We need the cover that closes the underside of a servo. Measure down from the seam, and y from the middle of the 40.7 × 19.8 mm plan.

The case above has a rebate 0.8 deep, 0.85 in from its outside faces. Four 2 mm screws at x ±7.5, y ±18 pull the cover up; their heads are 3.3 × 1.4. A circuit board 15.6 × 31.2 has its underside 0.2 below the seam, with parts hanging up to 3 mm under it. The motor's 4.6 mm tail, with an open 1.5 mm shaft end, finishes 0.7 below at y −10.4, and the motor must not creep backward. A rubber-sleeved lead leaves through the +y end by an opening 5.4 × 2.6, centred 0.8 below the seam.

There is 8.8 mm of room below the seam, screw heads included. The servo is tilted into a 41.2 × 20.3 panel opening. Dripping water must stay out. Yearly need: 100,000.

The board's hanging parts set the depth. A pan 5.4 mm high with a 1.5 mm floor leaves 3.7 mm under the board. It is moulded in glass-filled PBT, stiff enough to keep the seam shut between four corner screws.

A lip 0.8 mm high enters the case's rebate with 0.1 mm of play a side, so a drip has no straight way in. Its inner edge is bevelled to lead the board's edges in. Ledges end 0.2 mm under the board and keep it from dropping.

A hollow prop stands 0.1 mm behind the motor's tail and stops it from creeping. Its 2.6 mm hole clears the open shaft end.

The outside is chamfered to lead into the panel opening, and the room inside slopes with it, so the wall keeps its thickness there. The screw heads sit in seats 0.8 mm deep and stand out 0.6 mm, for 6 mm in all below the seam. The gate's scar lies in a shallow dimple.

The part in CadQuery (millimetres):

```python
"""Bottom cover. z runs up from its bottom face, so the seam that the brief measures from lies at z = 5.4.

BOTTOM_Z, SEAM_Z, BOARD_Z and LEAD_Z are heights above the table that the servo stands on, 0.6 lower.
SEAM_Z is the other seam, at the top of the case above.
"""

import math
import cadquery as cq

LENGTH = 40.7
WIDTH = 19.8
CORNER = 1.2
BOTTOM_H, MIDDLE_H = 5.4, 21.2
WALL_DRAFT, DRAFT, SHUT_DRAFT = 0.5, 1, 3
EDGE, ROOT, LEAD = 0.2, 0.4, 0.2  # radius of outside edges and of inside corners; lead-in chamfer
SCREW_X, SCREW_Y = 7.5, 18
SCREW_HEAD_H = 1.4
SCREW_SEAT_D = 3.6
SCREW_SEAT_H = 0.8
SCREW_HOLE = 2.1
LOW_BOSS_R = 1.9
BOTTOM_Z = SCREW_HEAD_H - SCREW_SEAT_H  # it stands on its screw heads
SEAM_Z = BOTTOM_Z + BOTTOM_H + MIDDLE_H
GEAR_MODULE = 0.4
PINION_2, WHEEL_3 = 9, 37  # teeth
PINION_3, OUTPUT_WHEEL = 16, 42
OUTPUT_Y = 10.4
MIDDLE_Y = OUTPUT_Y - GEAR_MODULE * (OUTPUT_WHEEL + PINION_3) / 2
FAR_Y = MIDDLE_Y - GEAR_MODULE * (WHEEL_3 + PINION_2) / 2
END_PLAY = 0.1
HEAD_ROOM = 0.2
RIB_T = 1.1
CHAMFER_H, CHAMFER_IN, BOTTOM_CORNER = 2.3, 1.8, 0.6
BOTTOM_WALL, BOTTOM_FLOOR, LIP_IN, LIP_H = 1.75, 1.5, 0.95, 0.8
DIMPLE_D, DIMPLE_H = 3, 0.2  # round the gate's scar
LEDGE_X, LEDGE_Y = 7.1, (-1.2, 13.5)  # under the board's edges
PROP_D, PROP_HOLE = 5, 2.6  # behind the motor
MOTOR_Z = -2.4
CAN_L = 16
MOTOR_TAIL_H = 1.5
CAP_H = 1.2
STANDOFF_H = 0.8
MOTOR_L = CAN_L + CAP_H + STANDOFF_H
BOARD_L = 31.2
BOARD_T = 1
BOARD_Z = SEAM_Z + MOTOR_Z - MOTOR_L - BOARD_T  # its underside, above the table
WIRE_D = 1.2
LEAD_Z = BOARD_Z - WIRE_D / 2
NOTCH = (5.4, 2.6)
SCREWS = [(sx * SCREW_X, sy * SCREW_Y) for sx in (-1, 1) for sy in (-1, 1)]


def lean(height, taper):
    """How far a drafted wall moves in over a height."""
    return height * math.tan(math.radians(taper))


def outline(inset=0, corner=CORNER):
    """The case in plan, set in on all sides."""
    return cq.Sketch().rect(WIDTH - 2 * inset, LENGTH - 2 * inset).vertices().fillet(corner)


def disc(y, radius):
    """A circle in plan."""
    return cq.Sketch().push([(0, y)]).circle(radius).reset()


def panel(width, y0, y1, corner, x=0):
    """A rounded rectangle in plan, from y0 to y1."""
    return cq.Sketch().push([(x, (y0 + y1) / 2)]).rect(width, abs(y1 - y0)).reset().vertices().fillet(corner)


def pad(plan, z0, z1, taper=DRAFT, edge=0):
    """A drafted extrusion from z0 to z1, up or down, with the edges of its far face rounded."""
    feature = cq.Workplane("XY").placeSketch(plan).extrude(abs(z1 - z0), taper=taper)
    if edge:
        feature = feature.faces(">Z").edges().fillet(edge)
    if z1 < z0:
        feature = feature.mirror("XY")
    return feature.translate((0, 0, z0))


def room(inset, boss, mouth, floor, taper):
    """A room of the case, to be cut away: it leaves the walls, and a screw boss that fills each corner."""
    boss_r = boss + lean(mouth - floor, taper)
    space = pad(outline(inset), mouth, floor, taper)
    post = pad(panel(4 * boss_r, -2 * boss_r, 2 * boss_r, boss_r), floor, mouth, taper)
    for sx in (-1, 1):
        for sy in (-1, 1):
            space = space.cut(post.translate((sx * (SCREW_X + boss_r), sy * (SCREW_Y + boss_r), 0)))
    return space.edges("not >Z").fillet(ROOT)


lip_top, ledge_top = BOTTOM_H + LIP_H, BOARD_Z - BOTTOM_Z - HEAD_ROOM
hollow = (
    cq.Workplane("XY", origin=(0, 0, BOTTOM_FLOOR))
    .box(WIDTH - BOTTOM_WALL, LENGTH - BOTTOM_WALL, BOTTOM_H, centered=(True, True, False))
    .faces("<Z")
    .edges()
    .chamfer(CHAMFER_IN)
    .intersect(room(BOTTOM_WALL, LOW_BOSS_R, lip_top, BOTTOM_FLOOR, DRAFT))
)

# Chamfered pan, and the lip that enters the middle case
wall_foot = lean(BOTTOM_H - CHAMFER_H, DRAFT)
foot = (
    cq.Workplane("XY")
    .placeSketch(
        outline(CHAMFER_IN, BOTTOM_CORNER),
        outline(wall_foot, CORNER - wall_foot).moved(cq.Location(cq.Vector(0, 0, CHAMFER_H))),
    )
    .loft()
)
cover = (
    pad(outline(), BOTTOM_H, CHAMFER_H)
    .union(foot)
    .union(pad(outline(LIP_IN, CORNER / 2), BOTTOM_H, lip_top, SHUT_DRAFT, EDGE / 2))
)

# Room, with a sloping foot behind the chamfer, and ledges for the board
cover = cover.cut(hollow)
for y in LEDGE_Y:
    for side in (-1, 1):
        ledge = panel(BOTTOM_WALL, y - RIB_T / 2, y + RIB_T / 2, 0.3, side * (LEDGE_X + BOTTOM_WALL / 2))
        cover = cover.union(pad(ledge, BOTTOM_FLOOR, ledge_top, WALL_DRAFT))

# A lead-in inside the lip for the board's edges, and a hollow prop behind the motor
inside, lead = WIDTH / 2 - BOTTOM_WALL, 1.5 * LEAD
lead_in = (
    cq.Workplane("XZ")
    .polyline([
        (-inside + lead, lip_top - 2 * lead),
        (inside - lead, lip_top - 2 * lead),
        (inside + lead, lip_top),
        (-inside - lead, lip_top),
    ])
    .close()
    .extrude(BOARD_L / 2, both=True)
)
prop_top = SEAM_Z + MOTOR_Z - MOTOR_L - MOTOR_TAIL_H - END_PLAY - BOTTOM_Z
cover = (
    cover.cut(lead_in)
    .union(pad(disc(FAR_Y, PROP_D / 2), BOTTOM_FLOOR, prop_top, edge=EDGE))
    .cut(pad(disc(FAR_Y, PROP_HOLE / 2), prop_top, BOTTOM_FLOOR))
)

# Screw holes and seats, the grommet's notch, and the dimple in the bottom face
holes = cq.Workplane("XY").pushPoints(SCREWS).circle(SCREW_HOLE / 2).extrude(lip_top)
seats = cq.Workplane("XY").pushPoints(SCREWS).circle(SCREW_SEAT_D / 2).extrude(SCREW_SEAT_H)
notch = cq.Workplane("XY", origin=(0, LENGTH / 2, LEAD_Z - BOTTOM_Z - NOTCH[1] / 2)).box(
    NOTCH[0], 3 * BOTTOM_WALL, BOTTOM_H, centered=(True, True, False)
)
cover = cover.cut(holes).cut(seats).cut(notch).cut(pad(disc(0, DIMPLE_D / 2), 0, DIMPLE_H, 30))

result = cover
```
